A 15.6 inch monitor of 1.9 kg looks out of the front of a robot's tower, and this bracket hangs it from the frame. Take the lower of two level rails as datum: the other lies 302 mm above it, centre to centre, their front faces are flush, and both have slots for M6 nuts that slide sideways. The monitor is 226 mm high, and its flat back stands 66 mm ahead of those faces. Its four M4 threads form a 100 mm square at mid-height, centred 131 mm above the lower rail, and its leads leave from the middle of that square. People will press on the screen, say with 100 N. Fifty a year.

The monitor stands 66 mm ahead of the rails, so a strip bent into a hat shape bridges the gap: two feet on the rails, two shelves forward, and a flat face against the monitor. Four bends in one laser-cut blank do it, without welding or spacers. The space behind the face is free for the leads, which pass a 50 mm hole in its middle.

I make it 140 mm wide, which leaves 20 mm outside the monitor's screws. The hole makes the narrowest section. With 100 N on the middle of the screen, the moment there is about 4.9 N m on 90 mm of 1.9 mm sheet, or 91 MPa. The same push at the screen's top edge gives about 124 MPa at the upper monitor screws, still well below the 190 MPa or so at which 5052 yields. The monitor's own stiffness isn't counted.

Each foot has two 6.6 mm holes 90 mm apart, so the screen can't twist. The slots let it be centred in its window before the screws are tightened.

The model, in FreeCAD:

```python
"""Display bracket, where it stands in the robot: z is the height over the floor, and the screen looks to -y.

The lower rail's centre lies at z = 1100, and the rails' front faces at y = -180.
"""

import math
import FreeCAD as App
import Part
from FreeCAD import Vector

DECK_T = 1.9
BEND_R = {DECK_T: 2}  # inside radii
CLEAR = {3: 3.4, 4: 4.5, 5: 5.5, 6: 6.6, 8: 9, 10: 10.5}
PROFILE = 30  # slotted profile 30 x 30, slot 8
ROOF_Z = 1417
DISPLAY = (360, 226, 28)
DISPLAY_Z = 1231
DISPLAY_Y = -274
VESA = 100
POST_XY = 165
POST_FACE = POST_XY + PROFILE / 2
UPPER_DECK_Z = 1115
CROSS_RAIL_ZS = [z - PROFILE / 2 for z in (UPPER_DECK_Z, ROOF_Z)]
X, Y = Vector(1, 0, 0), Vector(0, 1, 0)


def grid(size, middle=(0, 0)):
    return [(middle[0] + a * size[0] / 2, middle[1] + b * size[1] / 2) for a in (1, -1) for b in (1, -1)]


def bore(d, depth, y, points):
    """Cylinders to cut, each from a point (x, z) at y towards -y."""
    return [Part.makeCylinder(d / 2, depth, Vector(x, y, z), Y * -1) for x, z in points]


def bent(points, t, x=0):
    """The section of a bent sheet at x: one face runs through the corner points (y, z), and the metal lies to its left."""
    corners = [Vector(x, y, z) for y, z in points]
    ways = [(b - a).normalize() for a, b in zip(corners, corners[1:])]
    lefts = [X.cross(w) for w in ways]
    sides = []
    for depth in (0, t):
        side = []
        last = corners[0] + lefts[0] * depth
        for k in range(1, len(ways)):
            angle = math.atan2(ways[k - 1].cross(ways[k]).x, ways[k - 1].dot(ways[k]))
            inside = BEND_R[t]
            radius = inside + t if angle > 0 else -inside
            centre = corners[k] - ways[k - 1] * abs(radius * math.tan(angle / 2)) + lefts[k - 1] * radius
            arc = [centre - n * (radius - depth) for n in (lefts[k - 1], (lefts[k - 1] + lefts[k]).normalize(), lefts[k])]
            side.append(Part.LineSegment(last, arc[0]).toShape())
            side.append(Part.Arc(*arc).toShape())
            last = arc[2]
        side.append(Part.LineSegment(last, corners[-1] + lefts[-1] * depth).toShape())
        sides.append(side)
    start = Part.LineSegment(corners[0] + lefts[0] * t, corners[0]).toShape()
    end = Part.LineSegment(corners[-1], corners[-1] + lefts[-1] * t).toShape()
    return Part.Face(Part.Wire(sides[0] + [end] + sides[1][::-1] + [start]))


BRACKET_SCREWS = [(s * 45, z) for s in (1, -1) for z in CROSS_RAIL_ZS]

low, high, face = CROSS_RAIL_ZS[0], CROSS_RAIL_ZS[1], DISPLAY_Y + DISPLAY[2]
section = bent([(-POST_FACE, low - 11), (-POST_FACE, low + 45), (face + DECK_T, low + 45), (face + DECK_T, high - 75), (-POST_FACE, high - 75), (-POST_FACE, high + 12)], DECK_T, -70)
bracket = section.extrude(X * 140)

holes = bore(CLEAR[6], DECK_T, -POST_FACE, BRACKET_SCREWS)
holes += bore(CLEAR[4], DECK_T, face + DECK_T, grid((VESA, VESA), (0, DISPLAY_Z)))  # VESA 100
holes += bore(50, DECK_T, face + DECK_T, [(0, DISPLAY_Z)])

result = bracket.cut(holes)
Part.show(result)
```
